Intermediate shaft of a two-stage belt drive that turns a robot's tool. Datum: shaft axis, heights from the forearm's underside.

- Lower bearing 10 × 19 × 5 mm, at 1.5 to 6.5 mm; it floats in its housing. Upper bearing 12 × 28 × 8 mm, at 23.5 to 31.5 mm; it locates the shaft.
- Shaft and lower bearing go in from above, through the upper bearing's 28 mm seat.
- Output: a 12 mm wide HTD 5M belt to a 48-tooth pulley, reduction 3:1, running between 8 and 21.5 mm. That pulley has one rim, below the belt.
- Input: a wheel with 10 mm bore and 3 mm keyway, hub from 31.5 to 45 mm. It must be clamped without play.
- Peak torque 2.75 N·m, reversing, up to 1,000 rpm; belt pull 209 N.
- 60 a year.

A 3:1 reduction to 48 teeth needs 16. That pinion is only 24.3 mm across its tips, too small for a separate pulley with a sound hub, so teeth and shaft are one piece. It is turned from C45 bar, with the grooves and keyseat milled, then blackened.

One rim above the teeth keeps the belt from running upward. At 27.5 mm across it still passes the 28 mm seat.

Shoulders bear on the inner rings only. Both rings are pressed onto their journals, which are made to k5 and drawn at nominal size; nothing else holds the lower bearing on the shaft. The 12 mm journal stops 0.3 mm below the top of its bearing, so the wheel's hub presses on the ring and not on the shaft. The shaft's end lies 0.5 mm inside the hub. A washer and an M4 screw in the end therefore clamp hub and ring against the shoulder, and friction takes the reversing torque before the key does.

Torsion in the 10 mm end is 2,750/(π × 10³/16) = 14 MPa, before the keyseat's notch effect.

The part in FreeCAD (millimetres):

```python
"""Pinion shaft."""

import math

import FreeCAD as App
import Part
from FreeCAD import Vector

LEAD_IN = 0.5
Z = Vector(0, 0, 1)

# The timing belt's pitch and pitch line; the depth, root radius and tip radius of its pulleys' grooves
PITCH, LINE, DEPTH, ROOT, TIP = 5, 0.57, 2.16, 1.63, 0.45
GROOVE_FLANK = 6
TEETH = 16
TIPS = round(TEETH * PITCH / math.tau - LINE, 2)  # radius over the teeth
RIM_T = 1.2
RIM_H = 1.6
J4_FIRST_HIGH = 34 + 11
J4_SECOND_Z, J4_SECOND_FACE = 8, 13.5
J4_SECOND_HIGH = J4_SECOND_Z + J4_SECOND_FACE
UPPER_BEARING = (12, 28, 8)
LOWER_BEARING = (10, 19, 5)
CARRIER_BOTTOM = 1.5
CARRIER_TOP = 31.5
CARRIER_FLOOR, CARRIER_CEILING = CARRIER_BOTTOM + LOWER_BEARING[2], CARRIER_TOP - UPPER_BEARING[2]
WHEEL_BORE, WHEEL_KEY, WHEEL_KEY_L, WHEEL_KEY_SUNK, WHEEL_KEY_Z = 10, 3, 8, 1.8, 38.5
PINION_FOOT, PINION_END = CARRIER_BOTTOM + 0.5, J4_FIRST_HIGH - 0.5
THREAD_D, THREAD_PITCH, THREAD_DEPTH = 4, 0.7, 10


def polar(r, angle):
    return Vector(r * math.cos(math.radians(angle)), r * math.sin(math.radians(angle)), 0)


def arc(a, b, c):
    return Part.Arc(a, b, c).toShape()


def line(a, b):
    return Part.LineSegment(a, b).toShape()


def groove_flank():
    """One side of a groove that opens along +x: where its root arc and its straight flank end, and the middle and end of its tip radius."""
    along, across = polar(1, GROOVE_FLANK), polar(1, GROOVE_FLANK + 90)
    root = Vector(TIPS - DEPTH + ROOT, 0, 0) + across * ROOT
    foot = root + across * TIP
    centre = foot + along * (math.sqrt((TIPS - TIP) ** 2 - foot.dot(across) ** 2) - foot.dot(along))
    outward = centre * (1 / centre.Length)
    middle = centre + (outward - across).normalize() * TIP
    return root, centre - across * TIP, middle, outward * TIPS


def teeth():
    """The toothed band of the pinion."""
    root, flank, middle, crest = groove_flank()
    root_m, flank_m, middle_m, crest_m = [Vector(p.x, -p.y, 0) for p in (root, flank, middle, crest)]
    step = 360 / TEETH
    groove = [
        arc(crest_m, middle_m, flank_m),
        line(flank_m, root_m),
        arc(root_m, Vector(TIPS - DEPTH, 0, 0), root),
        line(root, flank),
        arc(flank, middle, crest),
        arc(crest, polar(TIPS, step / 2), App.Rotation(Z, step).multVec(crest_m)),
    ]
    edges = [edge.rotated(Vector(0, 0, 0), Z, i * step) for i in range(TEETH) for edge in groove]
    band = Part.Face(Part.Wire(edges)).extrude(Vector(0, 0, J4_SECOND_FACE))
    return band.translated(Vector(0, 0, J4_SECOND_Z))


def pinion_profile():
    """Its shoulders touch the inner rings only; the upper journal ends short, so that the wheel's hub clamps that ring."""
    lower, upper, end, step = LOWER_BEARING[0] / 2, UPPER_BEARING[0] / 2, WHEEL_BORE / 2, CARRIER_TOP - 0.3
    # A blind thread has three pitches of core hole under it
    r, core = THREAD_D / 2, (THREAD_D - THREAD_PITCH) / 2
    thread_end = PINION_END - THREAD_DEPTH
    floor = thread_end - 3 * THREAD_PITCH
    return [
        (0, PINION_FOOT), (lower - LEAD_IN, PINION_FOOT), (lower, PINION_FOOT + LEAD_IN), (lower, CARRIER_FLOOR),
        (lower + 1.2, CARRIER_FLOOR), (lower + 1.2, J4_SECOND_HIGH),
        (TIPS + RIM_H, J4_SECOND_HIGH), (TIPS + RIM_H, J4_SECOND_HIGH + RIM_T),
        (upper + 2, J4_SECOND_HIGH + RIM_T), (upper + 2, CARRIER_CEILING), (upper, CARRIER_CEILING),
        (upper, step - LEAD_IN), (upper - LEAD_IN, step), (end, step),
        (end, PINION_END - LEAD_IN), (end - LEAD_IN, PINION_END),
        (r, PINION_END), (r, thread_end), (core, thread_end), (core, floor), (0, floor - 0.6 * core),
    ]


def turned(profile):
    """Revolves an outline of (radius, z) about z."""
    points = [Vector(r, 0, z) for r, z in profile]
    return Part.Face(Part.makePolygon(points + points[:1])).revolve(Vector(0, 0, 0), Z, 360)


def pinion_keyseat():
    x, r = WHEEL_BORE / 2 - WHEEL_KEY_SUNK, WHEEL_KEY / 2
    low, high = WHEEL_KEY_Z - WHEEL_KEY_L / 2, WHEEL_KEY_Z + WHEEL_KEY_L / 2
    a, b = Vector(x, -r, low + r), Vector(x, r, low + r)
    c, d = Vector(x, r, high - r), Vector(x, -r, high - r)
    outline = Part.Wire([arc(a, Vector(x, 0, low), b), line(b, c), arc(c, Vector(x, 0, high), d), line(d, a)])
    return Part.Face(outline).extrude(Vector(WHEEL_KEY, 0, 0))


shaft = turned(pinion_profile()).fuse(teeth()).removeSplitter()
shaft = shaft.cut(pinion_keyseat())

result = shaft
Part.show(result)
```
